- Job: as two springs spin its shaft, this cam swings a breaker's output arm closed.
- Datum: shaft axis. Angles run from the rear upward, with the springs discharged. The shaft turns toward lower angles.
- Shaft: hexagon 20.9 mm across flats, turned to 24 mm over its corners, one corner at 88.4°, 12 mm long.
- Arm: pivot 26 mm behind and 67 mm below the shaft, 52 mm long, with a 22 mm roller in a fork 14 mm wide. Open, the roller's centre is 33 mm from the shaft at 333°.
- Lift the arm between 30.3 and 31°; a pawl then holds it at 30°. After that the arm must be free to fall open.
- Charging turns the shaft 186°, closing the other 174°. At both rests leave the open roller at least 1 mm clear.
- The cam also carries a pressed 10 mm stud at 30 mm radius, 294°.
- Roller force 2.6 kN at full lift; 10,000 closings, greased; 1,500 a year.

Full lift needs a 49.4 mm radius, which raises the arm 30.7°: past the pawl at 30° and short of 31°. The base radius of 20 mm leaves 2 mm to the open roller; the closest place, in the recess behind the nose, leaves 1.1 mm.

The rise runs from 146° to 304°, so the springs work over most of their turn. It starts on an 80 mm flank and blends into a nose of about 34 mm radius. In the charged rest the roller faces the first 13° of this flank, where the cam has risen only 0.4 mm. A short dwell to about 307°, where the tip's 2 mm rounding begins, gives the pawl time to drop in. Behind it the profile falls away in a recess, so the arm can open.

At 2.6 kN over 12 mm width, contact pressure is about 950 MPa. That calls for 16MnCr5, with the profile milled and the hexagon broached, then case-hardened. The hexagon's corners have 0.6 mm radii against cracking in the hardened hub.

The part in CadQuery (millimetres):

```python
"""Closing cam."""

import math
import cadquery as cq


def polar(centre, radius, angle):
    return (centre[0] + radius * math.cos(math.radians(angle)), centre[1] + radius * math.sin(math.radians(angle)))


def heading(start, end):
    return math.degrees(math.atan2(end[1] - start[1], end[0] - start[0]))


def about(centre, place):
    """A place, counted from a pivot."""
    return (place[0] - centre[0], place[1] - centre[1])


def meet(a, from_a, b, from_b):
    """The place at these distances from a and b, to the left of the way from a to b."""
    apart = math.dist(a, b)
    return polar(a, from_a, heading(a, b) + math.degrees(math.acos((from_a**2 + apart**2 - from_b**2) / (2 * from_a * apart))))


def width(span):
    return span[1] - span[0]


AXIS = (0, 0)
EDGE = 0.3
MAIN = (60, 134)
ROD = (67, 381)
DEAD_CENTRE = heading(MAIN, ROD)
CHARGED = 186  # the shaft's turn from discharged to latched
DRIVE_HEX = 21
DRIVE_HEX_R = 0.6
CAM_X, CAM_BASE, CAM_TOP = (-2, 10), 20, 49.4
CAM_START, CAM_FULL, CAM_TIP, CAM_FLANK_R = 146, 304, 310, 80
CLOSING_PIVOT = (114, 183)
HOLD_R = 30
ROLLER_SEAT = 10
LATCH_REACH = math.sqrt(math.dist(MAIN, CLOSING_PIVOT) ** 2 - HOLD_R**2)
HELD_AT = meet(MAIN, HOLD_R, CLOSING_PIVOT, LATCH_REACH)
HOLD_ROLLER = polar(MAIN, HOLD_R, heading(MAIN, HELD_AT) + CHARGED)


def seat(d, span, place):
    """A bore that fits, or that lies open to the hand, with a chamfer at each mouth."""
    start, end = span
    return (
        cq.Workplane("XY")
        .polyline([(start, 0), (end, 0), (end, d / 2 + EDGE), (end - EDGE, d / 2), (start + EDGE, d / 2), (start, d / 2 + EDGE)])
        .close()
        .revolve(360, (0, 0, 0), (1, 0, 0))
        .translate((0, *place))
    )


def hexagon(flats, span, angle=DEAD_CENTRE, corner=0):
    radius = flats / 2 / math.cos(math.radians(30))
    prism = (
        cq.Workplane("YZ")
        .workplane(offset=span[0])
        .polyline([polar(AXIS, radius, angle + 60 * i) for i in range(6)])
        .close()
        .extrude(width(span))
    )
    return prism.edges("|X").fillet(corner) if corner else prism


flank = polar(AXIS, CAM_BASE - CAM_FLANK_R, CAM_START)
behind, lift = CAM_FLANK_R - CAM_BASE, CAM_TOP - CAM_BASE
nose = polar(AXIS, lift * (behind - lift / 2) / (behind * (1 - math.cos(math.radians(CAM_FULL - CAM_START))) - lift), CAM_FULL)
turn = heading(flank, nose)
blend = polar(flank, CAM_FLANK_R, turn)
start, full, tip, heel = polar(AXIS, CAM_BASE, CAM_START), polar(AXIS, CAM_TOP, CAM_FULL), polar(AXIS, CAM_TOP, CAM_TIP), polar(AXIS, CAM_BASE, 328)

outline = (
    cq.Workplane("XY")
    .moveTo(*heel)
    .threePointArc((0, CAM_BASE), start)
    .threePointArc(polar(flank, CAM_FLANK_R, (CAM_START + turn) / 2), blend)
    .threePointArc(polar(nose, math.dist(nose, full), (turn + CAM_FULL) / 2), full)
    .threePointArc(polar(AXIS, CAM_TOP, (CAM_FULL + CAM_TIP) / 2), tip)
    .threePointArc(polar(AXIS, 31, 309), heel)  # the follower falls back through this recess
    .close()
)
corners = cq.selectors.NearestToPointSelector((*tip, 0)) + cq.selectors.NearestToPointSelector((*heel, 0))
profile = cq.Sketch().face(outline.val()).vertices(corners).fillet(2)

cam = (
    cq.Workplane("YZ")
    .placeSketch(profile)
    .extrude(width(CAM_X))
    .cut(hexagon(DRIVE_HEX, (0, width(CAM_X)), corner=DRIVE_HEX_R))
    .cut(seat(ROLLER_SEAT, (0, width(CAM_X)), about(MAIN, HOLD_ROLLER)))
)

result = cam
```
